- Fixed nut of a bench vise: a turning Tr14 x 3 screw pulls against it to close the jaws.
- Datum: the centre of an 18 mm hole in the flat iron floor that the nut stands on. The floor is 17 mm thick there.
- The screw runs 31 mm above the floor, over the hole's centre. At the widest opening its tip is 23 mm behind that centre.
- An M10 x 30 bolt comes up through an 11 mm clearance hole 28 mm behind the centre and reaches 16 mm above the floor.
- A sliding channel passes over the nut: 27 mm wide, with a round roof of 13.5 mm radius about the screw's axis.
- Load: up to 10.7 kN forwards along the screw, with 12 N m of torque.
- Greased about once a year; must be replaceable.
- Yearly need: 20,000.

The pull acts 31 mm above the floor, so the nut must neither slide nor tip. A bolt in a clearance hole cannot stop the sliding, so a peg of 17.9 x 9 mm drops into the 18 mm hole and takes 10.7 kN at about 71 MPa.

The foot is 56 mm long. Its front edge lies 44 mm from the bolt, which then holds the heel down with about 8.6 kN. At 17 mm high, the foot gives the bolt its 16 mm of thread.

The barrel is 23 mm across, which leaves 2 mm to the channel. It is 32 mm long and ends 16 mm behind the peg's centre, so the screw still fills it at the widest opening. Ten turns of thread carry the load at a contact pressure of about 18 MPa.

I sand cast it in ductile iron, since the walls round the thread are only 4.5 mm. Foot and peg are milled first, and the jig for drilling and tapping locates on them.

The part in CadQuery (millimetres):

```python
"""Main nut. The origin lies on the floor under the barrel's front end, 16 mm in front of the hole's centre; x runs backwards and z up.
NUT_X, PEG_X, BOLT_X, SLIDE_BOTTOM and SCREW_Z are places in the whole vise, and only their differences count here."""

import cadquery as cq

DRAFT = 1.5
STOCK = 2
SLIDE_BOTTOM = 48
SCREW_Z = 79
SCREW_D = 14
NUT_X, NUT_L, NUT_D, NUT_SINK_D, NUT_FOOT_L, NUT_FOOT_W, NUT_FOOT_H = -32, 32, 23, 15, 56, 22, 17
PEG_X = -16
PEG_D = 17.9
PEG_L = 9
BOLT_X = 12
M10 = 10
CHAMFER = 0.6
FOOT_R = 3

axis = SCREW_Z - SLIDE_BOTTOM

# Half of the casting, drawn with draft from the parting to the near side
barrel = cq.Workplane("YZ").center(0, axis).circle(NUT_D / 2).extrude(50, both=True)
head = (
    cq.Workplane("XZ")
    .center(NUT_L / 2, axis)
    .rect(NUT_L, 28)
    .extrude(NUT_D / 2 + 1, taper=DRAFT)
    .intersect(barrel)
)
foot = (
    cq.Workplane("XZ")
    .moveTo(0, -STOCK)
    .lineTo(0, axis)
    .lineTo(NUT_L, axis)
    .lineTo(NUT_L, NUT_FOOT_H + FOOT_R)
    .tangentArcPoint((NUT_L + FOOT_R, NUT_FOOT_H), relative=False)
    .lineTo(NUT_FOOT_L - FOOT_R, NUT_FOOT_H)
    .tangentArcPoint((NUT_FOOT_L, NUT_FOOT_H - FOOT_R), relative=False)
    .lineTo(NUT_FOOT_L, -STOCK)
    .close()
    .extrude(NUT_FOOT_W / 2, taper=DRAFT)
)
nut = head.union(foot).mirror("XZ", union=True)

# The foot is machined flat, down to the peg
nut = nut.cut(cq.Workplane("XY").rect(200, 100).extrude(-50))
peg = (
    cq.Workplane("XY")
    .center(PEG_X - NUT_X, 0)
    .circle(PEG_D / 2)
    .extrude(-PEG_L)
    .faces("<Z")
    .edges()
    .chamfer(CHAMFER)
)
nut = nut.union(peg)

# Screw bore, countersunk at 45 degrees from both ends
sink = (NUT_SINK_D - SCREW_D) / 2
bore = (
    cq.Workplane("XZ", origin=(0, 0, axis))
    .polyline([
        (-1, 0),
        (-1, NUT_SINK_D / 2 + 1),
        (sink, SCREW_D / 2),
        (NUT_L - sink, SCREW_D / 2),
        (NUT_L + 1, NUT_SINK_D / 2 + 1),
        (NUT_L + 1, 0),
    ])
    .close()
    .revolve(360, (0, 0, 0), (1, 0, 0))
)
bolt = (
    cq.Workplane("XY")
    .center(BOLT_X - NUT_X, 0)
    .circle(M10 / 2)
    .extrude(NUT_FOOT_H + 1, both=True)
)

result = nut.cut(bore).cut(bolt)
```
